At the centre of a robot joint's output face sits a ring that frames the cable hole and gives the next link its inner threads. Depths are from that face. The flange around it has a 28.6 mm bore to 3.2 and 27.4 mm below. At 5.5 the ring must press on the 0.8 mm collar of a tube with an 18 mm bore. Eight M2 screws come up through the tube's collar on a 24 mm circle, every 45° from 0°, and reach depth 1.8. The link wants eight M2 threads on the same circle, from 22.5°. Four 2 mm dowels rise to depth 3.6 at 22.5°, 112.5°, 202.5° and 292.5°, right under four of those. The peak of 25 N m may all leave through this ring. Output: 1,000 a year, uncoated, in plain view.

Stainless 303 stays bright without a coating and cuts clean M2 threads; the ring is turned, drilled and tapped.

It is stepped: 28.58 mm across at the face, to centre in the flange, and 27.2 below. The step lies at depth 3.0 and the flange's ledge at 3.2. That 0.2 mm gap makes the ring press on the tube's collar and not on the flange. The bore is 19 mm with a 0.6 mm chamfer, so cables meet no sharp edge.

Four dowels on a 12 mm radius carry 25 / (4 x 0.012) = 521 N each. They engage 1.9 mm, 1.7 of it at full width, which gives 153 MPa. Their holes are reamed from the rear through those of the flange, so that all four bear.

Above each dowel the link's thread stops at 2.7. Only the 1.6 mm tapping drill goes on, and its edge shuts the dowel in at 3.1. The other four link threads go right through.

The model, in CadQuery:

```python
"""Hub ring. Every second thread is the link's; four of those end blind, over the dowels.

Heights (_Z) count up from the joint's rear face; the output face, from which the brief's depths count, is at z = 47.
"""

from math import cos, dist, radians, sin
import cadquery as cq

FACE_Z = 47
FIT = 0.01  # a pilot's clearance, off the shaft's radius
M2 = (2, 0.4, 2.2)
SEAM_R = 14.3
MOUTH_R = 9.5
STEP_Z = 41.5
OUTER_THREAD = 2.7
INNER_HOLES = 16
INNER_HOLE_R = 12
SINK_D = 2.3
HUB_NECK_R = 13.6
HUB_NECK_Z = 44
STACK_SCREWS = 8
DOWEL_D = 2
DOWELS = [22.5 + 90 * k for k in range(4)]
DOWEL_STOP_Z = 43.9


def polar(r, angle):
    return r * cos(radians(angle)), r * sin(radians(angle))


def chamfered(profile):
    points = []
    for before, corner, after in zip(profile[-1:] + profile[:-1], profile, profile[1:] + profile[:1]):
        if len(corner) == 2:
            points.append(corner)
            continue
        for other in (before, after):
            share = corner[2] / dist(corner[:2], other[:2])
            points.append(tuple(c + (o - c) * share for c, o in zip(corner[:2], other)))
    return points


HUB_RING = [(SEAM_R - FIT, FACE_Z, 0.15), (SEAM_R - FIT, HUB_NECK_Z, 0.3), (HUB_NECK_R, HUB_NECK_Z), (HUB_NECK_R, STEP_Z, 0.2), (MOUTH_R, STEP_Z, 0.1), (MOUTH_R, FACE_Z, 0.6)]
LINK_HOLES = [a for a in ((k + 0.5) * 360 / STACK_SCREWS for k in range(INNER_HOLES - STACK_SCREWS)) if a not in DOWELS]
DOWEL_POINTS = [polar(INNER_HOLE_R, a) for a in DOWELS]

ring = cq.Workplane("XZ").polyline(chamfered(HUB_RING)).close().revolve(360, (0, 0, 0), (0, 1, 0))

ring = (
    ring.faces(">Z").workplane(origin=(0, 0, FACE_Z))
    .polarArray(INNER_HOLE_R, 0, 360, STACK_SCREWS)
    .hole(M2[0])
    .pushPoints([polar(INNER_HOLE_R, a) for a in LINK_HOLES])
    .cskHole(M2[0], SINK_D, 90)
    .pushPoints(DOWEL_POINTS)
    .hole(M2[0] - M2[1])
    .pushPoints(DOWEL_POINTS)
    .cskHole(M2[0], SINK_D, 90, OUTER_THREAD)
)

dowels = (
    cq.Workplane("XY", origin=(0, 0, STEP_Z))
    .pushPoints(DOWEL_POINTS)
    .circle(DOWEL_D / 2)
    .extrude(DOWEL_STOP_Z - STEP_Z)
)

result = ring.cut(dowels)
```
